A push button on the drain of a compressed air filter is kept in its acetal housing by this ring, which also holds the button's seal for good. Zero is the shoulder in the housing where an 11.4 mm bore widens to 12 mm, 4.4 mm below the outer face; the button's 10.8 mm collar comes to rest at zero from inside, its 7 mm shank passes out through the ring and slides 2.7 mm, and the lip seal on it measures 7 × 10 × 2.1 mm. While water is blown out, up to 0.37 MPa acts on the full 12 mm circle, and the return spring adds 4 N; 30,000 rings a year, wet, at 5 to 50 °C.

The ring must never come out, and the housing is acetal, so the ring is acetal too and is welded in ultrasonically. The load is 113 mm² × 0.37 MPa + 4 N, or about 46 N. A weld 1 mm long round the 12 mm circle carries that with little more than 1 MPa.

The first 3.2 mm of the outside is a slightly tapered pilot that lines the ring up. The last 1 mm is 12.3 mm across, and this excess melts to make the joint. At 4.2 mm long, the ring ends 0.2 mm below the housing's face.

Inside, a 10 mm pocket takes the lip seal against a 1.2 mm floor, whose 7.15 mm hole clears the shank. A bead 0.2 mm high at the pocket's mouth keeps the seal in, and the same inner end stops the button's collar. The bead is low enough to strip off the core of a straight-pull mould, once the wall round it is free to stretch. The pilot's cavity is on the core's side, so the core must first move out of it with the ring, and only then may a sleeve push the ring off.

CAD program (build123d, mm):

```python
"""Button gland. The lip seal lies in it and runs on the button's shank; its inner end stops the button's collar."""

from math import radians, tan
from build123d import *

PLAY = 0.3  # between moulded pieces
DRAFT = 0.6
GLAND_D = 12
GLAND_L = 4.2
GLAND_T = 1.2
GLAND_BEAD, GLAND_BEAD_L = 0.2, 0.6  # keeps the lip seal in
WELD_BEAD, WELD_L = 0.3, 1  # interference and length of the gland's ultrasonic shear joint
BUTTON_D = 7
LIP_SEAL_D = 10


def lean(length, angle=DRAFT):
    return length * tan(radians(angle))


def half_section(*corners):
    """An outline to revolve about Z; a corner is (r, z) or (r, z, fillet radius)."""
    with BuildSketch(Plane.XZ) as outline:
        Polygon(*[corner[:2] for corner in corners], align=None)
        for r, z, radius in (corner for corner in corners if len(corner) == 3):
            fillet(outline.vertices().sort_by_distance((r, z, 0))[0], radius)
    return outline.sketch


outer, bead_r, seal_r, hole_r = GLAND_D / 2, (GLAND_D + WELD_BEAD) / 2, LIP_SEAL_D / 2, (BUTTON_D + PLAY / 2) / 2
pilot, floor = GLAND_L - WELD_L, GLAND_L - GLAND_T
with BuildPart() as gland:
    revolve(half_section((seal_r - GLAND_BEAD, 0), (outer - lean(pilot), 0), (outer, pilot), (bead_r, pilot), (bead_r, GLAND_L),
                         (hole_r, GLAND_L), (hole_r, floor), (seal_r, floor), (seal_r, GLAND_BEAD_L + GLAND_BEAD),
                         (seal_r - GLAND_BEAD, GLAND_BEAD_L)))

result = gland.part
```
